Tolerances add up between the two circlips that hold a pulley and its bearings in a 95 mm bore. This part sits between each bearing's outer ring and its circlip, where the nominal gap is 0.5 mm, and must bring the pulley's end float down to 0.2 mm or less. The bearing's seal reaches 88 mm in diameter and must not be touched; 1,600 a year are fitted.

The gap differs from one set to the next, so the fitter picks the thickness: 0.5 mm is nominal, with thinner and thicker ones at hand. A flat ring makes that cheap, since one outline is cut from strip of any thickness.

Hard 301 stainless strip keeps its thickness under the circlip's edge and needs no plating, which would add to it. It is laser cut and brushed by hand, being too thin to tumble.

The outside is 94.7 mm, 0.15 mm clear of the bore all round, so it drops in yet stays centred. The 89 mm bore stays 0.5 mm outside the seal. That makes the ring 2.85 mm wide.

The part in OpenSCAD (millimetres):

```openscad
// Shim.

$fn = 360;

shim_bore = 89;
shim_d = 94.7;
shim_t = 0.5;  // a thinner or thicker one sets the pulley's end float to 0.2 at most
eps = 0.01;

module shim() {
    difference() {
        cylinder(d = shim_d, h = shim_t);
        translate([0, 0, -eps])
            cylinder(d = shim_bore, h = shim_t + 2 * eps);
    }
}

shim();
```
